On each side of a crawler a chain idler slides up and down a slot in the side plate and is then locked by one M8 x 25 screw from outside. Nobody can reach the inside with a spanner, so something there must take the screw and not turn. That is your piece; we need 80 a year.

Datum is the plate's inner face, at the middle of the slot. The slot is 14.3 wide and 32.3 high; the screw moves 9 up and 9 down in it. Its tip reaches 8 past the face. The deck crosses here, from 4 to 10 above the middle, and has an opening 27 wide that leaves 10 beside the plate.

The screw clamps with about 12 kN. Water and silt get in.

A plain bar with a thread does it, if the deck's opening keeps it from turning. It is 26 wide in an opening of 27, and 8 thick where there is room for 10.

Its length comes from the travel. At 9 down, the top end must still stand in the deck, whose upper face is 10 above the middle. With 22 above the screw it reaches 13 and keeps 3 to spare. At 9 up, the lower end is still well below the deck. So the bar is 44 long.

It bridges the slot with nearly 6 mm on each side. These two strips alone give 44 x 11.7 = 515 mm², so 12 kN press the aluminium plate with 23 MPa.

I cut it from stainless 316 plate, since it sits wet and must still unscrew years later. The screw is stainless too, and dry the two can seize, so its thread gets medium thread locker each time it is set. The M8 thread goes right through and uses all 8 mm that the screw reaches. The corners have a radius of 3.

CAD program (CadQuery, mm):

```python
"""Nut bar, drawn about its screw: y runs along the slot, and the face at z = 8 lies on the plate's inner face."""

import cadquery as cq

NUT_BAR_W = 26
NUT_BAR_L = 44
NUT_BAR_T = 8

result = (
    cq.Workplane("XY")
    .rect(NUT_BAR_W, NUT_BAR_L)
    .extrude(NUT_BAR_T)
    .edges("|Z")
    .fillet(3)
    .faces(">Z")
    .workplane()
    .hole(8)  # M8
)
```
